In a disk drive the head hangs on a thin spring beam under the tip of the arm. This small piece fixes the beam to the tip for good, without screws or glue that could shed particles.

Take the underside of the tip as z0, centred on its hole. The tip is die-cast aluminium, 1.0 mm thick and 5.2 mm wide, with a 2.5 mm hole. The beam is hard stainless foil, 0.05 mm thick and 4.6 mm wide, with a 2.6 mm hole, and lies against the underside. It will be laser-welded to your piece. The disk spins at z-1.2; stay above z-0.5, level with the rest of the arm.

The head's 27 mN acts 14 mm from the hole, which makes 0.38 N mm. Shocks reach 350 g. The beam must never turn. Two million a year.

The joint is made by swaging: a hollow boss goes through foil and tip, is widened into the aluminium, and its rim spreads over the top. That grips all round and sheds nothing.

The piece must flow without cracking and weld to stainless foil, so it is 304 stainless. It is cold-headed, the web in its boss is pierced out, and it is tumbled, bright-annealed to undo the hardening from heading, and passivated.

The flange is 4.4 mm across, just inside the beam's width, which gives the foil a broad, flat backing for the welds. It is 0.4 mm thick, so with the foil it reaches z -0.45, within the limit and 0.75 mm above the disk.

As swaged, the boss fills the 2.5 mm hole around a 1.6 mm bore. The rim is 3.1 mm across and 0.2 mm high. Such a rim could not pass the hole. So the piece is headed, and drawn here, with a plain boss, 2.4 mm across and 1.4 mm high above the flange, with a 1.4 mm bore. That holds the same 4.2 mm³ of steel as the swaged boss and rim.

The part in FreeCAD (millimetres):

```python
"""Swage plate, as headed: its plain boss passes the arm's hole, and is then widened into it and its rim spread over the arm.
z = 0 is the flange's upper face, under the foil: 0.05 mm below the underside of the tip."""

import FreeCAD as App
import Part
from FreeCAD import Vector

SWAGE_D, SWAGE_BORE, SWAGE_FLANGE = 2.4, 1.4, (4.4, 0.4)  # swaging widens the boss to 2.5 and its bore to 1.6
SWAGE_H = 1.4  # foil and tip take 1.05; the rest becomes the rim, 3.1 across and 0.2 high

bottom = Vector(0, 0, -SWAGE_FLANGE[1])
flange = Part.makeCylinder(SWAGE_FLANGE[0] / 2, SWAGE_FLANGE[1], bottom)
boss = Part.makeCylinder(SWAGE_D / 2, SWAGE_H)
bore = Part.makeCylinder(SWAGE_BORE / 2, SWAGE_FLANGE[1] + SWAGE_H, bottom)
plate = flange.fuse(boss).cut(bore).removeSplitter()

result = plate
Part.show(result)
```
